Design a pinion that spins between two bushes and carries the wheel that drives it. The servo's motor sits directly beneath, so no through-pin can support it.

Heights start at the pinion's lower end:
- Bushes, bore 2.02 mm: 0.2 to 2.0 and 7.3 to 9.1.
- Carried wheel: 2.2 to 3.9, with a 12-tooth bore, module 0.3, shift +0.3, 3.8 mm across the teeth and 3.1 mm at the inner circle.
- Driven wheel: 4.4 to 6.9, on an axis 9 mm away; 48 teeth, module 0.3, 20°, shift −0.3.

It transmits 0.22 N·m at peak and reaches 800 rpm, reversing, in grease. The upper bush sees about 90 N, the lower about 30 N. Allow 0.2 mm of end play. 100,000 are needed a year.

With no pin to run on, the pinion has its own journals. A 2 mm pin bore would in any case leave only 0.5 mm of rim inside the 3.03 mm root circle, thin for 0.22 N·m.

The journals are 1.99 mm across and 2 mm long, ground to run with 0.03 mm of play. The toothed part between them is 5.1 mm long, which leaves the 0.2 mm of end play between the bushes.

Twelve teeth with +0.3 shift avoid undercut. Ignoring friction losses, they carry 0.22 / 0.0018 = 122 N, so the root sees about 122 / (2.5 × 0.3) × 3 = 490 MPa. That calls for case-hardened 16MnCr5.

Over the lower 1.9 mm the teeth are turned down to 3.83 mm. The wheel presses on there with 0.03 mm against the shoulder of the full teeth. Those run 3.2 mm and overlap the driven wheel on both sides.

CAD program (FreeCAD, mm):

```python
"""Second pinion. The end of its lower journal lies on z = 0."""

import math
import FreeCAD as App
import Part
from FreeCAD import Vector

LEAD_IN = 0.3  # chamfer on the ends of the journals
STAGES = [(0.3, 10, 50, 0.35, 0.03), (0.3, 12, 48, 0.35, 0.03), (0.3, 12, 48, 0.3, 0.015), (0.4, 13, 42, 0.25, 0.015)]
PRESSURE_ANGLE = 20
PINIONS = [(module, teeth, shift, backlash) for module, teeth, _, shift, backlash in STAGES]
JOURNAL_D, JOURNAL_L = 1.99, 2  # the second pinion is too small for a bore, and is cut on its shaft
WHEEL_GAP = 0.5
STUB_PROUD = 0.2  # the turned-down teeth of a pinion or of the output shaft are pressed through its wheel
STUB_PRESS = {1: 0.03, 2: 0.03, 3: 0.02, 4: 0.03}  # the teeth carry the torque; the press is lighter where pinion and wheel are both hard
STUBS = {1: PINIONS[1], 2: PINIONS[2], 3: PINIONS[3], 4: (0.3, 26, 0, 0)}  # the teeth that carry each wheel
STUB_D = {1: 3.8, 2: 3.8, 3: 5.4, 4: 7.9}  # broached bore of each wheel, over its teeth
BELL_FACE, OUT_FACE = 1.4, 4.2  # width of the teeth of the second wheel and the output wheel
WHEEL_T = {1: 1, 2: 1.7, 3: 2.5, 4: OUT_FACE}  # thickness at the bore
PINION_FACE = {1: BELL_FACE + 2 * WHEEL_GAP, 2: WHEEL_T[3] + WHEEL_GAP + STUB_PROUD, 3: OUT_FACE + WHEEL_GAP}
PINION_L = {n: PINION_FACE[n] + WHEEL_T[n] + STUB_PROUD for n in PINION_FACE}


def polar(radius, angle):
    return Vector(radius * math.cos(angle), radius * math.sin(angle), 0)


def tip_d(gear):
    module, teeth, shift, _ = gear
    return module * (teeth + 2 + 2 * shift)


def flank(gear, across=None):
    """Radius and half angle of a tooth at its root, where its involute starts, half way up and at its tip."""
    module, teeth, shift, backlash = gear
    alpha, pitch = math.radians(PRESSURE_ANGLE), module * teeth / 2
    base, root, tip = pitch * math.cos(alpha), pitch + module * (shift - 1.25), (across or tip_d(gear)) / 2
    thick = module * (math.pi / 2 + 2 * shift * math.tan(alpha)) - backlash

    def half(radius):
        roll = math.acos(min(base / radius, 1))
        return thick / (2 * pitch) + math.tan(alpha) - alpha - math.tan(roll) + roll

    start = max(base, root)
    return [(r, half(r)) for r in (root, start, (start + tip) / 2, tip)]


def toothed(gear, across=None):
    """Outline of an involute spur gear with a tooth on +x; across cuts the teeth down to that diameter."""
    root, start, middle, tip = flank(gear, across)
    step = 2 * math.pi / gear[1]
    outline = []
    for at in (k * step for k in range(gear[1])):
        if start[0] > root[0]:
            outline.append(Part.LineSegment(*(polar(r, at - a) for r, a in (root, start))))
        outline.append(Part.Arc(*(polar(r, at - a) for r, a in (start, middle, tip))))
        outline.append(Part.Arc(*(polar(tip[0], at + side * tip[1]) for side in (-1, 0, 1))))
        outline.append(Part.Arc(*(polar(r, at + a) for r, a in (tip, middle, start))))
        if start[0] > root[0]:
            outline.append(Part.LineSegment(*(polar(r, at + a) for r, a in (start, root))))
        outline.append(Part.Arc(*(polar(root[0], at + a) for a in (root[1], step / 2, step - root[1]))))
    return Part.Face(Part.Wire([curve.toShape() for curve in outline]))


def stubbed(n, length):
    """The teeth that carry wheel n; the end that is turned down for it lies on z = 0."""
    teeth = toothed(STUBS[n]).extrude(Vector(0, 0, length))
    r, out, stub = (STUB_D[n] + STUB_PRESS[n]) / 2, tip_d(STUBS[n]), WHEEL_T[n] + STUB_PROUD
    points = [(r - STUB_PROUD, 0), (out, 0), (out, stub), (r, stub), (r, STUB_PROUD), (r - STUB_PROUD, 0)]
    profile = Part.Face(Part.makePolygon([Vector(x, 0, z) for x, z in points]))
    return teeth.cut(profile.revolve(Vector(0, 0, 0), Vector(0, 0, 1), 360))


shaft = Part.makeCylinder(JOURNAL_D / 2, PINION_L[2] + 2 * JOURNAL_L)
shaft = shaft.makeChamfer(LEAD_IN, [e for e in shaft.Edges if isinstance(e.Curve, Part.Circle)])
pinion = stubbed(2, PINION_L[2]).translated(Vector(0, 0, JOURNAL_L))

result = shaft.fuse(pinion).removeSplitter()
Part.show(result)
```
